Our laboratory plasma cleaner needs a plate for its name on the front panel, at the upper left, where people read it from standing height. We build 150 machines a year.

The panel is flat there and has two 2.9 mm holes for M2.5 button-head screws, 70 mm apart on a level line. The heads are 4.7 mm across.

Measured from the midpoint between those holes, the controller's edge is 45 mm to the right and the cabinet's edge 60 mm to the left. The cover's lip is 26.5 mm above, and the rim of the signal lamp 24.5 mm below. Keep clear of all four.

It carries no load, but it will be wiped with isopropanol.

A flat plate is all this takes: 0.8 mm 5052 aluminium, laser cut, deburred and painted. Aluminium won't rust where wiping wears the paint at an edge.

- **Size:** 76 × 46 mm nearly fills the height available. It leaves 1.5 mm to the lamp's rim, 3.5 mm to the cover's lip and 7 mm to the controller.
- **Holes:** two of 2.9 mm, 70 mm apart, match the panel. They lie 3 mm from the ends, so the 4.7 mm screw heads stay 0.65 mm inside the plate's edge, and the field between them is free for the name.
- **Corners:** rounded 1 mm, so that a cloth doesn't catch on them.

The part in OpenSCAD (millimetres):

```openscad
// Nameplate.

$fn = 96;

CLEARANCE = 2.9;  // M2.5
NAMEPLATE_W = 76;
NAMEPLATE_H = 46;
NAMEPLATE_T = 0.8;
NAMEPLATE_SCREWS = 70;
CORNER_R = 1;

module plate() {
    linear_extrude(NAMEPLATE_T)
        difference() {
            offset(r = CORNER_R)
                square([NAMEPLATE_W - 2 * CORNER_R, NAMEPLATE_H - 2 * CORNER_R], center = true);
            for (x = [-1, 1] * NAMEPLATE_SCREWS / 2)
                translate([x, 0])
                    circle(d = CLEARANCE);
        }
}

plate();
```
